Drives the carriage of a linear module: 216 mm stroke, 694 N either way, up to 4,800 rpm, 1.27 N m from the motor. Lengths are along y, away from the motor.

Along the shaft:
- y -57: end of the motor's shaft. A coupling with a 10 mm bore grips 18 mm of the screw.
- y -31 to -21: lock nut, M12 × 1; then a 4 mm collar.
- y -17 to -1: two bearings, 12 mm bore, clamped against the screw.
- y 0 to 340: the carriage's room. Its nut has a 16 mm bore and 3.175 mm balls on a 15.6 mm circle, 45° contact, 10 mm lead, right-handed. Its seals are formed for two grooves half a lead apart.
- y 340 to 348: a 12 mm bearing held by a DIN 471 ring, inside a plate that ends at y 353.

Lead to C7. No thread rolling or thread grinding can be had. 1,000 a year.

With no thread grinder, the risk is a quench that bends the screw after its grooves are cut. So I start from straight 15 mm shafting, ordered induction hardened 2.5 mm deep, which is deeper than usual stock, hard turn the two grooves, grind the journals on the same centres and lap the grooves.

The grooves are gothic arches 1.3 mm deep, which leaves 1.2 mm of hard steel under them. The root is 12.4 mm across, just over the 12 mm journals, so the grooves run out at both ends without touching a bearing seat. A thinner screw would lose that.

Whirling is no limit: a 12.4 mm rod simply supported over 353 mm whirls near 12,000 rpm. The stub is 10 mm, plain, and ends at y -50, 7 mm from the motor's shaft. A neck of 10.5 mm behind the M12 thread lets the tool run out.

The part in CadQuery (millimetres):

```python
"""Ball screw."""

from math import atan, cos, degrees, pi, radians, sin, sqrt, tan
import cadquery as cq

BREAK = 0.3  # edge break and lead-in
CHANNEL_L = 340
EDGE = 0.5
CONTACT = 45  # every ball groove is a gothic arch with this contact angle
NUT_CONFORMITY = 0.53
SCREW_D, LEAD, STARTS = 15, 10, 2
NUT_BALL, BALL_CIRCLE_R = 3.175, 7.8
LEAD_ANGLE = degrees(atan(LEAD / (2 * pi * BALL_CIRCLE_R)))
JOURNAL_D, STUB_D, STUB_L, STUB_Y = 12, 10, 18, -50
SHOULDER_Y, THREAD_L, NECK_W, NECK_D = -1, 10, 2, 10.5
SCREW_END_Y, RING_GROOVE_D, RING_GROOVE_W = 351, 11.5, 1.1  # DIN 471 groove
CENTRE_D = 4
BEARING_W = 8


def gothic_arch(plane, ball, conformity, slant=0):
    """The room round a ball between two grooves that face each other along x; the section may lie at a slant to their run."""
    r, flank, c, s, wide = ball / 2, conformity * ball, cos(radians(CONTACT)), sin(radians(CONTACT)), 1 / cos(radians(slant))
    back = flank - r
    floor, lip = sqrt(flank**2 - (back * s) ** 2) - back * c, sqrt(flank**2 - (back * c) ** 2) - back * s
    x, y, top = r * c, r * s * wide, lip * wide
    return (
        plane.moveTo(floor, 0)
        .threePointArc((x, y), (0, top))
        .threePointArc((-x, y), (-floor, 0))
        .threePointArc((-x, -y), (0, -top))
        .threePointArc((x, -y), (floor, 0))
        .close()
    )


def ball_groove(length=LEAD, ball=NUT_BALL):
    """A length of the ball groove about z, starting on +x."""
    path = cq.Wire.makeHelix(LEAD, length, BALL_CIRCLE_R)
    plane = cq.Workplane("XZ", origin=(BALL_CIRCLE_R, 0, 0))
    return gothic_arch(plane, ball, NUT_CONFORMITY, LEAD_ANGLE).sweep(path, isFrenet=True)


def shaft_outline():
    """(radius, z) along the screw from the stub to the far end; z is the stage's y."""
    stub, journal, neck, body, ring = STUB_D / 2, JOURNAL_D / 2, NECK_D / 2, SCREW_D / 2, RING_GROOVE_D / 2
    thread_z, ring_z = STUB_Y + STUB_L, CHANNEL_L + BEARING_W
    neck_z = thread_z + THREAD_L
    return [(stub - EDGE, STUB_Y), (stub, STUB_Y + EDGE), (stub, thread_z), (journal, thread_z + journal - stub),
            (journal, neck_z), (neck, neck_z), (neck, neck_z + NECK_W), (journal - BREAK, neck_z + NECK_W), (journal, neck_z + NECK_W + BREAK),
            (journal, SHOULDER_Y), (body, SHOULDER_Y), (body, CHANNEL_L), (journal, CHANNEL_L),
            (journal, ring_z), (ring, ring_z), (ring, ring_z + RING_GROOVE_W), (journal, ring_z + RING_GROOVE_W),
            (journal, SCREW_END_Y - EDGE), (journal - EDGE, SCREW_END_Y)]


centre = CENTRE_D / 2 / tan(radians(30))
screw = (
    cq.Workplane("XZ")
    .polyline([(0, STUB_Y + centre), (CENTRE_D / 2, STUB_Y), *shaft_outline(), (CENTRE_D / 2, SCREW_END_Y), (0, SCREW_END_Y - centre)])
    .close()
    .revolve(360, (0, 0, 0), (0, 1, 0))
)
turn = ball_groove().val()
for first in (0, 1):  # turns that meet end to end are cut apart
    turns = [turn.moved(cq.Location((0, 0, k * LEAD), (0, 0, 1), 360 * start / STARTS))
             for k in range(first - 1, CHANNEL_L // LEAD + 1, 2) for start in range(STARTS)]
    screw = screw.cut(cq.Compound.makeCompound(turns))

result = screw
```
